Two hoses feed one chamber in a portable fire monitor. When only one is charged, a swinging flap must shut the other. Please design the flap's body; a rubber disc will be bonded to each side.

Take the upright 8 mm hinge pin as datum. Each inlet ends in a flat ring, 62 mm inside and 76 outside. Its centre lies 71.3 mm from the pin, measured along the ring's plane, and that plane passes 8 mm from the pin's axis. The flap swings 70 degrees each way from the middle to meet them. A shoulder on the pin below and a boss above leave 40.7 mm of it free, starting 20 mm below the rings' centres.

Worst load: 14 bar on one side, nothing on the other. Fresh or dirty water, some grit. 200 a year.

The flap has to cover a 62 mm hole from either side and swing freely on an 8 mm pin. A flat, symmetrical plate does both, so I cut it from 6061 plate and only drill and ream the eye.

The disc is 70 mm across, which laps the ring's bore by 4 mm all round. Its centre sits 71.3 mm from the eye, in line with both rings. The seat planes are 8 mm from the pin, which I split into 6 mm of half plate and 2 mm of rubber.

Pressure doesn't set the 12 mm thickness: over a 31 mm radius, 14 bar bends the disc to only about 12 MPa. The eye does, since an 8.2 mm hole along the plate leaves 1.9 mm on each side.

The arm is 40 mm high, so it fills the pin's free length with 0.7 mm to spare and can't tilt much. The 0.2 mm of play on the pin lets the rubber settle flat on its ring. Hard anodising resists the grit.

CAD program (build123d, mm):

```python
"""Clapper, drawn lying flat: the pin's axis runs along y at x = 0, z = 6, and y points up once it is fitted."""

from math import cos, radians, sin
from typing import NamedTuple
from build123d import *

PLAY = 0.1
Y = Vector(0, 1, 0)
UP = (Align.CENTER, Align.CENTER, Align.MIN)


class Drilled(NamedTuple):
    """A hole from its mouth inward; a tapped one has a pitch, and depth is then its thread's."""

    at: Vector
    along: Vector
    d: float
    depth: float
    pitch: float = 0
    through: bool = False
    reamed: bool = False

    @property
    def drill_depth(self):
        return self.depth + (0 if self.through else 2 * self.pitch)


def plain(at, along, d, depth, reamed=False):
    return Drilled(Vector(at), along, d, depth, through=True, reamed=reamed)


INLET_X = 49
SPLAY = 20
SEAT_AT = 204
CLAPPER_D, CLAPPER_T, CLAPPER_HUB, FACE_T, CLAPPER_PIN = 70, 12, 40, 2, 8
CLAPPER_X = INLET_X + (SEAT_AT - CLAPPER_T / 2 - FACE_T) / cos(radians(SPLAY))
CLAPPER_ARM = (CLAPPER_X - INLET_X) * sin(radians(SPLAY))
CLAPPER_EYE = plain((0, CLAPPER_HUB / 2, CLAPPER_T / 2), -Y, CLAPPER_PIN + 2 * PLAY, CLAPPER_HUB, reamed=True)


def rod(at, along, length, d, end_d=None, mode=Mode.ADD):
    with Locations(Plane(at, z_dir=along)):
        if end_d:
            Cone(d / 2, end_d / 2, length, align=UP, mode=mode)
        else:
            Cylinder(d / 2, length, align=UP, mode=mode)


def drill(*holes):
    for h in holes:
        rod(h.at - h.along, h.along, h.depth + 1, h.d, mode=Mode.SUBTRACT)
        if h.drill_depth > h.depth:
            rod(h.at, h.along, h.drill_depth, h.d - h.pitch, mode=Mode.SUBTRACT)


def clapper_outline():
    with BuildSketch() as sketch:
        with Locations((CLAPPER_ARM, 0)):
            Circle(CLAPPER_D / 2)
        with Locations((CLAPPER_ARM / 2 - 4, 0)):
            RectangleRounded(CLAPPER_ARM + 8, CLAPPER_HUB, 2)
    return sketch.sketch


with BuildPart() as part:
    extrude(clapper_outline(), CLAPPER_T)
    drill(CLAPPER_EYE)

result = part.part
```
